This part closes the top of a clip that anchors air bellows on a glove finger. Datum: centre of the sewn seat's underside, x along the finger, z away from the cloth, whose surface is at z 0.5 mm.

The seat is 18 mm long. At each end an upright, 1.6 mm thick and 11.7 mm wide, holds the lower half of a 9 mm saddle on an axis at z 9.5. An 8.8 mm bellows cuff leaves through each end; in a digit's first clip, one end holds a fitting's 8.8 mm collar instead. Inside, at x ±6.5, a barb swells the cuff past 9.6 mm, and it must not get out. The cuffs push up with about 3 N each.

Two springy hooks stand at x 0, 7 mm long at the top and 1.1 mm thick, outer faces at y ±4.8. Their barbs reach y ±5.4 at z 16.1, and their tips end at z 17. We need 280,000 a year.

The cover has to complete both 9 mm gates and catch two hooks, 280,000 times a year, so it is one injection moulding in ABS without side cores.

It is an 18 x 15.5 mm box with 1.2 mm walls and a 1.6 mm roof. Its rim stops at z 0.6, just clear of the cloth. Each end has an upper half-round of 9 mm: the 8.8 mm cuff passes, the barb does not. Below it the opening is 11.7 mm wide and takes the seat's upright. Its edges lean 3.2°, because the mould halves shut on each other there.

Two slots of 8.6 x 1.8 mm in the roof let the hooks through. Their outer edges lie at y 4.9, so each barb catches by 0.5 mm on a ledge at z 16.1. The slots leave 0.6 mm for a hook to spring inward. The hook tips end flush with the roof, where a tool can reach them. Outer edges are rounded to 0.9 mm.

The model, in FreeCAD:

```python
"""Clip cover."""

import math
import FreeCAD as App
import Part
from FreeCAD import Vector

CLIP_L, TIP_CLIP_L, CLIP_W, CLIP_H, CLIP_WALL, CLIP_ROOF, COVER_LIFT = 18, 12, 15.5, 17, 1.2, 1.6, 0.6
AIR_Z = 9.5  # the bellows' axis over the seat's underside
HOOK_L = 8
TIP_HOOK_L = 4
HOOK_Y = 4.8
HOOK_Z = 16.1
HOOK_INSET = 5
SHUT_OFF = math.tan(math.radians(3.2))  # the lean of an edge along which the halves of a mould shut on each other
SADDLE_D, SADDLE_W = 9, 11.7  # the gate of seat and cover is narrower than the barb, and holds the cuff down at the foot of its ramp
REST_X = 3.9
REST_T = 1.2
DRAFT = 0.7


def block(x0, x1, y0, y1, z0, z1):
    return Part.makeBox(x1 - x0, y1 - y0, z1 - z0, Vector(x0, y0, z0))


def drafted_block(length, width, z0, z1):
    """A block centred on the Z axis, its four sides leaning inwards by DRAFT."""
    x, y = length / 2, width / 2
    inset = (z1 - z0) * math.tan(math.radians(DRAFT))
    # a wedge narrows along Y, so it is stood up afterwards
    wedge = Part.makeWedge(-x, z0, -y, -y + inset, -x + inset, x, z1, y, y - inset, x - inset)
    return wedge.rotated(Vector(0, 0, 0), Vector(1, 0, 0), 90)


def clip_lengths(tip):
    return (TIP_CLIP_L, TIP_HOOK_L) if tip else (CLIP_L, HOOK_L)


def cover_room(tip=False):
    """The hollow of a cover, with the gates for the cuffs and the slots for the hooks."""
    length, hook = clip_lengths(tip)
    hollow = drafted_block(length - 2 * CLIP_WALL, CLIP_W - 2 * CLIP_WALL, 0, CLIP_H - CLIP_ROOF)

    r, w = SADDLE_D / 2, SADDLE_W / 2
    foot = w + AIR_Z * SHUT_OFF
    arc = Part.Arc(Vector(-length, r, AIR_Z), Vector(-length, 0, AIR_Z + r), Vector(-length, -r, AIR_Z))
    outline = [(-r, AIR_Z), (-w, AIR_Z), (-foot, 0), (foot, 0), (w, AIR_Z), (r, AIR_Z)]
    sides = Part.makePolygon([Vector(-length, y, z) for y, z in outline])
    profile = Part.Face(Part.Wire([arc.toShape()] + sides.Edges))
    gate = profile.extrude(Vector(length if tip else 2 * length, 0, 0))

    x = HOOK_INSET - length / 2 + hook / 2
    dx = (hook + 0.6) / 2
    slots = [block(x - dx, x + dx, y - 0.9, y + 0.9, HOOK_Z - 2, HOOK_Z)
             for y in (-(HOOK_Y - 0.8), HOOK_Y - 0.8)]
    room = hollow.multiFuse([gate] + slots).removeSplitter()
    if tip:
        room = room.cut(block(REST_X - REST_T / 2, length / 2, -REST_T / 2, REST_T / 2, AIR_Z + SADDLE_D / 2, CLIP_H))
    return room


tip = False

length, hook = clip_lengths(tip)
cover = drafted_block(length, CLIP_W, COVER_LIFT, CLIP_H)
cover = cover.makeFillet(0.9, [e for e in cover.Edges if e.CenterOfMass.z > AIR_Z / 2])
cover = cover.cut(cover_room(tip))

x = HOOK_INSET - length / 2 + hook / 2
dx = (hook + 1.2) / 2
for y in (-(HOOK_Y - 0.5), HOOK_Y - 0.5):
    cover = cover.cut(block(x - dx, x + dx, y - 1.2, y + 1.2, HOOK_Z, HOOK_Z + 2))  # ledges for the hooks

result = cover.removeSplitter()
Part.show(result)
```
